This plate is the base of a sliding carriage on a belt-driven robot axis. It ties four bearing housings together, takes the belt's pull of up to 314 N, and carries an adapter for the arms. Yearly need: 900.

Datum: centre of the underside, x along the rail.
- Bearing housings underneath: M6 threads at x ±27.5 and ±43.5, y ±30. The pair at y = -30 is located by 3 mm dowels at x ±35.5; the other pair finds its own place.
- The outer four M6 screws also hold the adapter on top.
- Adapter: two 4 mm dowels (m6), fixed in it, at (30, 12.5) and (-30, -12.5). It must drop on without fitting. It has room for the button heads that stand on this plate: 11 mm windows over the inner four M6 screws, and pockets 10.5 wide and 3.2 deep over the belt clamp's two M5 screws.
- Belt clamp underneath: M5 screws at x 30 and 42, y 0. A belt tensioner slides 8 mm along x on the other half. Both have a rib 8.9 wide that rises 3 above the datum plane.
- Length at most 105, to save travel. Dry, indoors.

Locating matters more than strength here, so the plate is milled from 6061 in two set-ups. It is 100 x 73 x 6 mm.

A track 9 mm wide and 3 mm deep runs the full length of the underside. It guides the tensioner's rib with 0.1 mm of play and lines up the belt clamp, and half the plate's thickness remains above it.

The eight M6 holes are 6.6 mm. That room lets the free pair of bearing housings settle where their guide puts them before they are tightened. The other pair is squared by two reamed 3 mm holes.

For the adapter there is one hole, reamed to 4.02 mm, and one slot. The slot points at the hole, is 4.02 mm wide for a dowel of 4.004 to 4.012, and gives it 0.5 mm each way along the line between them. The dowels' spacing can therefore scatter while the adapter still can't turn by more than 0.03 degrees either way. The round hole isn't reamed H7, 4.000 to 4.012, because its dowel could then be up to 0.012 mm too big for it and the adapter wouldn't always drop on. At 4.02 +0.01/0 it leaves 0.008 to 0.026 mm of play. The slot's width is held to 4.02 +0.02/0, so it never comes out narrower than 4.02. Two shallow grooves run along the top at y ±20.

The part in build123d (millimetres):

```python
"""Carriage plate."""

from typing import NamedTuple
from build123d import *

PITCH = {3: 0.5, 4: 0.7, 5: 0.8, 6: 1.0, 8: 1.25}
CLEAR = {3: 3.4, 4: 4.5, 5: 5.5, 6: 6.6, 8: 9.0}
DRILL_POINT = 0.3  # length over diameter, at 118 degrees
SMALL_DOWEL = (3, 10)
LONG_DOWEL = (4, 20)
DOWEL_ROOM = 0.5
DOWEL_LEAD = 0.3
DOWEL_SHIFT, DOWEL_PLAY = 0.5, 0.02  # a second dowel's room each way along its slot; what hole and slot are wider than 4
CARRIAGE_L = 100
CARRIAGE_W = 73
CARRIAGE_T = 6
SLIDER_L = 29
SLIDER_HOLES = 16
SLIDER_HOLE_Y = 30
SLIDER_X = (CARRIAGE_L - SLIDER_L) / 2
ANCHOR_SCREWS = (30, 42)
TRACK_W = 9
TRACK_DEEP = 3
SCORE_Y, SCORE_W, SCORE_DEEP = 20, 1, 0.5
ADAPTER_DOWELS = [(30, 12.5), (-30, -12.5)]  # fixed in the adapter; the first goes into the hole, the second into the slot
CORNER_X = SLIDER_X + SLIDER_HOLES / 2
INNER_X = SLIDER_X - SLIDER_HOLES / 2
SIDES = (-1, 1)
DOWN = (0, 0, -1)
ON_BASE, HANGING = (Align.CENTER, Align.CENTER, Align.MIN), (Align.CENTER, Align.CENTER, Align.MAX)


class Bore(NamedTuple):
    """A hole from its mouth inward: plain, tapped (d is the thread), counterbored, countersunk, or reamed as deep as fit."""

    at: tuple
    way: tuple
    d: float
    depth: float
    thread: float = 0
    seat: tuple = ()
    sink: float = 0
    fit: float = 0

    @property
    def drill(self):
        return round(self.d - PITCH[self.d], 2) if self.thread else self.d

    @property
    def blind(self):
        return 0 < self.thread + self.fit < self.depth


def bore(holes):
    for hole in holes:
        with Locations(Plane(hole.at, z_dir=hole.way)):
            Cylinder(hole.drill / 2, hole.depth, align=ON_BASE, mode=Mode.SUBTRACT)
            if hole.thread:
                Cylinder(hole.d / 2, hole.thread, align=ON_BASE, mode=Mode.SUBTRACT)
            if hole.seat:
                Cylinder(hole.seat[0] / 2, hole.seat[1], align=ON_BASE, mode=Mode.SUBTRACT)
            if hole.sink:
                Cone(hole.sink / 2, 0, hole.sink / 2, align=ON_BASE, mode=Mode.SUBTRACT)
            if hole.fit and hole.blind:
                with Locations((0, 0, hole.depth)):
                    Cone(hole.d / 2, 0, DRILL_POINT * hole.d, align=ON_BASE, mode=Mode.SUBTRACT)


def dowel_hole(at, way, d, deep, blind=True):
    """Reamed, with a lead-in, for a dowel that goes in so deep: H7, unless d has play in it."""
    fit = deep + DOWEL_ROOM * blind
    return Bore(at, way, d, fit + 0.5 * blind, sink=d + 2 * DOWEL_LEAD, fit=fit)


class Slot(NamedTuple):
    """The seat of a pair's second dowel, from its mouth inward. It points at the first, so their distance may scatter."""

    at: tuple
    way: tuple
    toward: tuple
    wide: float
    depth: float
    shift: float = DOWEL_SHIFT
    lead: float = DOWEL_LEAD

    @property
    def mouth(self):
        return Plane(self.at, x_dir=Vector(self.toward) - Vector(self.at), z_dir=self.way)


def slot_room(slot):
    with BuildPart() as room:
        with BuildSketch(slot.mouth):
            SlotCenterToCenter(2 * slot.shift, slot.wide)
        extrude(amount=slot.depth)
        if slot.lead:
            with BuildSketch(slot.mouth):
                SlotCenterToCenter(2 * slot.shift, slot.wide + 2 * slot.lead)
            extrude(amount=2 * slot.lead, taper=45)
    return room.part


def dowel_pair(first, second, way, d, deep, blind=True):
    """A hole reamed +0.01/0 that places the piece, and a slot milled +0.02/0 that keeps it from turning. Fixed m6 dowels drop into both."""
    hole = dowel_hole(first, way, d + DOWEL_PLAY, deep, blind)
    return hole, Slot(second, way, first, d + DOWEL_PLAY, hole.fit)


CORNERS = [(a * CORNER_X, b * SLIDER_HOLE_Y) for a in SIDES for b in SIDES]
INNERS = [(a * INNER_X, b * SLIDER_HOLE_Y) for a in SIDES for b in SIDES]
SLIDER_DOWELS = [(end * SLIDER_X, -SLIDER_HOLE_Y) for end in SIDES]
CARRIAGE_HOLE, CARRIAGE_SLOT = dowel_pair(*[(x, y, CARRIAGE_T) for x, y in ADAPTER_DOWELS], DOWN, LONG_DOWEL[0], CARRIAGE_T, blind=False)
CARRIAGE_BORES = [*[Bore((x, y, CARRIAGE_T), DOWN, CLEAR[6], CARRIAGE_T) for x, y in CORNERS + INNERS],
                  *[Bore((x, 0, CARRIAGE_T), DOWN, CLEAR[5], CARRIAGE_T) for x in ANCHOR_SCREWS],
                  *[dowel_hole((x, y, CARRIAGE_T), DOWN, SMALL_DOWEL[0], CARRIAGE_T, blind=False) for x, y in SLIDER_DOWELS],
                  CARRIAGE_HOLE]

with BuildPart() as plate:
    Box(CARRIAGE_L, CARRIAGE_W, CARRIAGE_T, align=ON_BASE)
    bore(CARRIAGE_BORES)
    add(slot_room(CARRIAGE_SLOT), mode=Mode.SUBTRACT)
    Box(CARRIAGE_L, TRACK_W, TRACK_DEEP, align=ON_BASE, mode=Mode.SUBTRACT)
    with Locations((0, SCORE_Y, CARRIAGE_T), (0, -SCORE_Y, CARRIAGE_T)):
        Box(CARRIAGE_L, SCORE_W, SCORE_DEEP, align=HANGING, mode=Mode.SUBTRACT)

result = plate.part
```
